Design the pin that joins a push rod to the forearm housing of a welding robot. Zero is the middle of the rod's bearing; right is positive.

The rod's spherical bearing has a 30 mm bore, and its inner ring runs from -11 to 11 mm. The housing has two cheeks with 35 mm bores: the left one from -88 to -74, the right one from 34 to 48. The rod is off centre to clear other parts. On the right, a sleeve of 30 mm bore and 35 mm outside runs from the bearing to 48.2. A washer with an M6 screw closes that end.

The rod pushes and pulls with up to 17.3 kN. The pin must not turn in the housing, and can only go in from the left. Make 1,000 a year.

The pin is a beam on two cheeks with its load off centre. The left cheek carries 17.3 × 41 / 122 = 5.8 kN. At the bearing's left edge, 70 mm from that cheek's middle, this bends the pin with 406 N m. In the 30 mm section that is 153 MPa, and the notch of the step there raises it about 2.35 times, to 360 MPa. Tempered 42CrMo4 bears about 450 MPa in reversed bending, so it holds.

The long left part is 35 mm thick, which doesn't relieve that section but makes the part 1.85 times as stiff and leaves a step. Only the end that enters the bearing is 30. The step stops against the inner ring and has a 0.6 mm fillet, as a sharp corner would start a crack under a load that reverses.

The thick part is 0.05 mm oversize for a press fit in the left cheek, which keeps the pin from turning. All 77 mm of it must pass that bore and would scrape it, so the pin is first chilled in liquid nitrogen, which shrinks it by 0.07 mm. A 40 mm head, 3 mm thick, sets its depth. The right end stops 0.5 mm short of the sleeve, so that the washer clamps sleeve and ring.

It is turned from tempered 42CrMo4 bar, and the press seat and the 30 mm end are ground.

The model, in build123d:

```python
"""Lever pin."""

import math
from collections import namedtuple
from build123d import *

PLAN = Plane.XY
CENTRE = [(0, 0)]
LEAD_IN = 0.5                 # chamfer at the mouth of each seat
PITCH = {3: 0.5, 4: 0.7, 5: 0.8, 6: 1, 8: 1.25, 10: 1.5, 12: 1.5, 16: 2}      # M12 is a fine thread
CLEAR = {3: 3.4, 4: 4.5, 5: 5.5, 6: 6.6, 8: 9, 10: 11, 12: 13, 16: 18}


def polar(radius, angle, about=(0, 0)):
    return about[0] + radius * math.cos(math.radians(angle)), about[1] + radius * math.sin(math.radians(angle))


def discs(spots, radius):
    """An outline is the band round some discs (x, y, radius)."""
    return [(x, y, radius) for x, y in spots]


def grown(outline, by):
    return [(x, y, r + by) for x, y, r in outline]


def bearing_of(a, b):
    return math.degrees(math.atan2(b[1] - a[1], b[0] - a[0]))


BAR_AT, FORK_HALF = 20, 21    # the bar lies right of the middle
BarJoint = namedtuple("BarJoint", "bore outside wide sphere clip clip_t eye hole tight")
LEVER_JOINT = BarJoint(30, 47, 18, 40.7, 49.5, 1.75, 31, 35, 0.05)
RING_PROUD = 2
PIN_FILLET = 0.6
CHEEK_OUT = 68


def band(outline):
    """The wire round an outline's discs: arcs and their common tangents."""
    def reach(disc, a):
        return disc[0] * math.cos(a) + disc[1] * math.sin(a) + disc[2]
    round_trip = [max(outline, key=lambda disc: reach(disc, math.radians(a / 2 + 0.1))) for a in range(720)]
    used = [disc for disc, before in zip(round_trip, round_trip[-1:] + round_trip) if disc != before]
    if not used:
        x, y, r = round_trip[0]
        return Wire([Edge.make_circle(r, Plane((x, y, 0), (1, 0, 0), (0, 0, 1)))])
    pairs = list(zip(used, used[1:] + used[:1]))
    normals = [bearing_of(a, b) - math.degrees(math.acos((a[2] - b[2]) / math.dist(a[:2], b[:2]))) for a, b in pairs]
    edges = []
    for (a, b), start, end in zip(pairs, normals[-1:] + normals, normals):
        middle = start + (end - start) % 360 / 2
        edges.append(Edge.make_three_point_arc(*(polar(a[2], angle, a) for angle in (start, middle, end))))
        edges.append(Edge.make_line(polar(a[2], end, a), polar(b[2], end, b)))
    return Wire(edges)


def prism(plane, outline, z0, z1):
    wire = band(outline) if len(outline[0]) == 3 else Wire.make_polygon(outline)
    return plane.location * Solid.extrude(Face(Pos(0, 0, z0) * wire), (0, 0, z1 - z0))


def spun(points, plane=PLAN, at=(0, 0)):
    """A half section of (radius, height) points, revolved."""
    return plane.location * Pos(*at) * Solid.revolve(Face(Wire.make_polygon([(r, 0, z) for r, z in points])), 360, Axis.Z)


def stepped(outside, inside=None, edge=0.4):
    """Half section of a turned piece. Each side runs height, diameter, height, ... upward; outer corners are chamfered."""
    def walk(side):
        return [(d / 2, z) for k, d in enumerate(side[1::2]) for z in (side[2 * k], side[2 * k + 2])]
    points = [Vector(p) for p in walk(outside) + walk(inside or (outside[0], 0, outside[-1]))[::-1]]
    section = []
    for a, b, c in zip(points[-1:] + points, points, points[1:] + points[:1]):
        if edge and b.X > 0 and (b - a).cross(c - b).Z > 0 and min((b - a).length, (c - b).length) > 2 * edge:
            section += [b + (a - b).normalized() * edge, b + (c - b).normalized() * edge]
        else:
            section.append(b)
    return [(p.X, p.Y) for p in section]


Cut = namedtuple("Cut", "kind plane spots d z0 z1")


def feature(kind):
    return lambda plane, spots, d, z0, z1: Cut(kind, plane, spots, d, z0, z1)


drilled, reamed, tapped, sunk, recess, seat = map(feature, ("drill", "ream", "tap", "sink", "recess", "seat"))


def journal(d):
    """A bearing's seat on its shaft: the middle of m5, or of k5 at 80 mm."""
    return d + (0.01 if d < 50 or d == 80 else 0.02)


def cutters(cut):
    if cut.kind in ("pocket", "face"):
        return [prism(cut.plane, cut.spots, cut.z0, cut.z1)]
    if cut.kind in ("rim", "gland"):      # a strip of width d inside the outline
        return [prism(cut.plane, cut.spots, cut.z0, cut.z1).cut(prism(cut.plane, grown(cut.spots, -cut.d), cut.z0, cut.z1))]
    if cut.kind == "line":
        return [prism(cut.plane, discs(ends, cut.d / 2), cut.z0, cut.z1) for ends in zip(cut.spots[::2], cut.spots[1::2])]
    if cut.kind == "arc":
        rim = Wire([Edge.make_three_point_arc(*cut.spots)]).offset_2d(cut.d / 2)
        return [cut.plane.location * Solid.extrude(Face(Pos(0, 0, cut.z0) * rim), (0, 0, cut.z1 - cut.z0))]
    r, depth, way = cut.d / 2, abs(cut.z1 - cut.z0), math.copysign(1, cut.z1 - cut.z0)
    if cut.kind == "tap":
        core = r - PITCH[cut.d] / 2
        wall = [(r, 0), (r, depth), (core, depth), (core, depth + 2 * PITCH[cut.d])]
    elif cut.kind == "sink":
        head, shank = 1.14 * cut.d, CLEAR[cut.d] / 2
        wall = [(head, 0), (shank, head - shank), (shank, depth)]
    elif cut.kind == "ream":
        wall = [(r, 0), (r, depth), (r - 0.1, depth), (r - 0.1, depth + 1)]
    elif cut.kind == "seat":
        wall = [(r + LEAD_IN, 0), (r, LEAD_IN), (r, depth)]
    else:
        wall = [(r, 0), (r, depth)]
    point = 0 if cut.kind in ("recess", "seat", "groove") else wall[-1][0] * math.tan(math.radians(20))
    section = [(x, cut.z0 + way * z) for x, z in [(0, 0), *wall, (0, wall[-1][1] + point)]]
    return [spun(section, cut.plane, at) for at in cut.spots]


def remove(*solids):
    add(list(solids), mode=Mode.SUBTRACT)


def machine(cuts):
    if cuts:
        remove(*(cutter for cut in cuts for cutter in cutters(cut)))


def bar_pin(joint, left, right):
    """A bar pin between outer faces, about the middle of its bearing."""
    shoulder = -joint.wide / 2 - RING_PROUD
    return stepped((left - 3, joint.hole + 5, left, joint.hole + joint.tight, shoulder, journal(joint.bore), right - 0.5)), [tapped(PLAN, CENTRE, 6, right - 0.5, right - 15)]


def filleted_pin(joint, section, cuts):
    with BuildPart() as part:
        with BuildSketch(Plane.XZ) as sketch:
            Polygon(*section, align=None)
            fillet(sketch.vertices().sort_by_distance((joint.bore / 2, -joint.wide / 2 - RING_PROUD))[0], PIN_FILLET)
        revolve(axis=Axis.Z)
        machine(cuts)
    return part.part


PIN_ENDS = FORK_HALF + 0.2, CHEEK_OUT - BAR_AT + 0.2      # where another pin's sleeve and this one's end, 0.2 mm proud so that the washers bear on them
LEVER_PIN = bar_pin(LEVER_JOINT, -CHEEK_OUT - BAR_AT, PIN_ENDS[1])

result = filleted_pin(LEVER_JOINT, *LEVER_PIN)
```
